Two small instruments sit in the front cover of a switchgear's low voltage room, and this panel carries them. The cover is 1.52 mm mild steel with one rectangular opening, 278 mm wide and 105 mm high; the panel closes it from behind and is painted with it. From the opening's centre, the instruments' centres are 87.5 mm to the left and 22.5 mm to the right, both 0.5 mm low.

Each follows IEC 61554: a 96 × 48 mm bezel, a 92 × 45 mm cut-out, spring clips behind, and about 0.2 kg. Behind the cover there is 361 mm of flat width, and its folded foot begins 72 mm below the opening's centre. People press keys on the instruments. The yearly number is 1,200.

A flat plate is enough here, since the cover around it gives the stiffness. It is laser cut from 1.52 mm DC01, the cover's own sheet, so the two weld evenly and take the same powder coat.

The plate is 318 × 117 mm. That laps the opening by 20 mm at each side, where there is room for the welds, and by 6 mm above and below. Its lower edge lies 58.5 mm under the centre, clear of the cover's folded foot at 72 mm. Corners are rounded to 3 mm.

The two cut-outs are the standard 92 × 45 mm, with centres 110 mm apart, so the 96 mm bezels stand 14 mm from each other. Cutting them in a separate plate keeps the cover itself free of instrument sizes: another set of instruments needs only another flat plate.

The part in build123d (millimetres):

```python
"""Module plate, drawn where it stands in the switchgear: x runs to the right, y to the back, z up from the floor.
The centre of the cover's opening, on the cover's back face, lies at (187.5, -98.48, 1426.5)."""

from build123d import *

SKIN = 1.52
BAY = 375
MID = BAY / 2
FACE_Y = -100
LOW_OPENING = (278, 105, 1426.5)
PANEL_Y = FACE_Y + SKIN
MODULE_XS = (100, 210)
MODULE_Z = 1426
MODULE_CUTOUT = (92, 45)
WAYS = {"+x": Vector(1, 0, 0), "-x": Vector(-1, 0, 0), "+y": Vector(0, 1, 0), "-y": Vector(0, -1, 0), "+z": Vector(0, 0, 1), "-z": Vector(0, 0, -1)}
CUT = Mode.SUBTRACT


def facing(point, way):
    """The plane at point whose normal is way; its x lies along x, or along y if way does."""
    return Plane(origin=point, x_dir=(0, 1, 0) if way[1] == "x" else (1, 0, 0), z_dir=WAYS[way])


def pad(plane, sketch, start, end, mode=Mode.ADD):
    extrude(plane.offset(start) * sketch, amount=end - start, dir=plane.z_dir, mode=mode)


def oblong(w, h, r=0):
    with BuildSketch() as outline:
        RectangleRounded(w, h, r) if r else Rectangle(w, h)
    return outline.sketch


def cutouts(points, axis, w, h, r=0, reach=4):
    for point in points:
        pad(facing(point, "+" + axis), oblong(w, h, r), -reach, reach, CUT)


def instrument_plate(opening):
    w, h, z = opening
    pad(facing((MID, PANEL_Y, z), "+y"), oblong(w + 40, h + 12, 3), 0, SKIN)


with BuildPart() as panel:
    instrument_plate(LOW_OPENING)
    cutouts([(x, PANEL_Y, MODULE_Z) for x in MODULE_XS], "y", *MODULE_CUTOUT)

result = panel.part
```
